A draw-wire sensor at the foot of a forklift's mast reads the fork height, and needs a guard against knocks and falling dirt. The datum is the wire's axis at the sensor's base; x runs inward to the mast, y forward.

- Sensor body: x ±48, y ±30, up to z 300. A 20 mm neck goes on to z 376, and the wire runs up from it.
- A solid mast shoe offers a flat outer face at x -55, from y -266 to -43 and up to z 120. It can be tapped.
- The mast rail's face is at x 70.
- A ram's foot hangs over the rear part at z 375, and the head of its screw comes down to z 363.
- The lowered lifting frame comes down to y 47.
- The hood must come off with the wire still connected.
- Dusty warehouse, -10 to 45 °C.
- 150 a year.

To come off past a connected wire, the hood has to move sideways. Its top therefore has a 26 mm slot, open toward the mast, which passes the 20 mm neck with 3 mm on each side. Left open, the slot would let dirt fall on the sensor, over 26 x 38 mm beside the neck, and so would the 6 mm gap between the top and the front flap. A 2 mm rubber sheet therefore covers both. It is glued on the top from y -25 to 35 over its whole depth, with a hole for the neck and a slit from there to the mast side, whose lips bend aside as the hood comes off.

The hood itself is one piece of 3 mm DC01, cut and bent: an outer wall, a top, and a flap at front and rear. That needs no weld, but the flaps must reach far down to make it stiff enough for a knock. If they ended 30 mm above the shoe, the wall would be a flat strip 210 mm wide there (I = 472 mm4). A push of 200 N at the top would tilt it by 200 x 223 x 30 / (210,000 x 472) = 0.0135 rad, which would move the top 3 mm and bring the slot's end onto the sensor's neck. So the front flap goes down to z 0.5, just over the plate that the sensor stands on, and the rear flap to z 120.5, just over the shoe. Their inner ends are 118 and 100 mm from the shoe's face, and the top is 238 mm above the shoe, so they prop the hood when the top has moved 0.5 x 238 / 118 = 1.0 mm and 0.5 x 238 / 100 = 1.2 mm. Below z 120.5 the front flap hangs free of the wall, as the sensor's fixing flange runs out under the wall there. The top's flange is shorter than the space between the flaps and stands 5 mm above them, so the bends don't run into each other.

The front flap's outer face is at y 35. That clears the sensor by 2 mm inside and the lowered frame by 12 mm outside. The top lies at z 358, 17 mm under the ram's foot and 5 mm under its screw.

The outer wall reaches down to z 85, over the shoe's flat face, where two M6 screws hold it. Both are reached from the truck's side.

The part in FreeCAD (millimetres):

```python
"""Encoder hood, in the truck's coordinates: the brief's datum lies at (-545, 1548, 140), and the axes run the same way."""

import math

import FreeCAD as App
import Part
from FreeCAD import Vector

SKIN = 3
SHOE_X = 600
HEIGHT_WIRE = (-545, 1548)
HOOD_SCREWS = [(1385, 240), (1480, 240)]
CLEAR = {3: 3.4, 4: 4.5, 5: 5.5, 6: 6.6, 8: 9, 10: 11, 12: 13.5, 14: 15.5, 16: 17.5, 20: 22}
PLAN, FACE = App.Rotation(), App.Rotation(Vector(1, 0, 0), 90)  # FACE looks backward


def outline(plane, *corners):
    """A closed outline through corners (u, v), or (u, v, radius) where they are round."""
    points = [Vector(corner[0], corner[1], 0) for corner in corners]
    bends = []
    for corner, before, point, after in zip(corners, points[-1:] + points[:-1], points, points[1:] + points[:1]):
        if len(corner) > 2:
            radius = corner[2]
            a, b = (before - point).normalize(), (after - point).normalize()
            half = a.getAngle(b) / 2
            reach = radius / math.tan(half)
            middle = point + (a + b).normalize() * (radius / math.sin(half) - radius)
            bends.append((point + a * reach, middle, point + b * reach))
        else:
            bends.append((point,))
    edges = []
    for here, there in zip(bends, bends[1:] + bends[:1]):
        if len(here) > 1:
            edges.append(Part.Arc(*here).toShape())
        edges.append(Part.LineSegment(here[-1], there[0]).toShape())
    face = Part.Face(Part.Wire(edges))
    face.Placement = plane
    return face


def folded(plane, thickness, radius, *path):
    """The section of a bent sheet: path is one face, the metal lies to its left, radius is inside each bend."""
    points = [Vector(u, v, 0) for u, v in path]
    ways = [(b - a).normalize() for a, b in zip(points, points[1:])]
    near, far = [], []
    for point, a, b in zip(points, ways[:1] + ways, ways + ways[-1:]):
        across = point + Vector(-a.y - b.y, a.x + b.x, 0) * (thickness / (1 + a.dot(b)))
        turn = a.cross(b).z
        radii = () if abs(turn) < 1e-9 else (radius + thickness, radius) if turn > 0 else (radius, radius + thickness)
        near.append((point.x, point.y, *radii[:1]))
        far.append((across.x, across.y, *radii[1:]))
    return outline(plane, *near, *far[::-1])


def block(x0, x1, y0, y1, z0, z1):
    return Part.makeBox(x1 - x0, y1 - y0, z1 - z0, Vector(x0, y0, z0))


x, y0, y1, top = -SHOE_X - SKIN, 1355, 1583, 498

# the rear flap props the hood on the shoe
walls = folded(App.Placement(Vector(0, 0, 260.5), PLAN), SKIN, SKIN, (-482, y1), (x, y1), (x, y0), (-500, y0))
walls = walls.extrude(Vector(0, 0, top - 268.5))

# the front flap props it on the plate, and passes the sensor's fixing flange
flap = block(x + 9, -482, y1 - SKIN, y1, 140.5, 260.5)

cover = folded(App.Placement(Vector(0, y0 + 9, 0), FACE), SKIN, SKIN, (-482, top), (x, top), (x, 225))
cover = cover.extrude(Vector(0, y1 - y0 - 18, 0))

p = walls.multiFuse([flap, cover]).removeSplitter()

for y, z in HOOD_SCREWS:
    p = p.cut(Part.makeCylinder(CLEAR[6] / 2, SKIN, Vector(x, y, z), Vector(1, 0, 0)))

# a slit rubber sheet, glued on the top, covers it
p = p.cut(block(HEIGHT_WIRE[0] - 13, -482, HEIGHT_WIRE[1] - 13, HEIGHT_WIRE[1] + 13, top - SKIN, top))

result = p.removeSplitter()
Part.show(result)
```
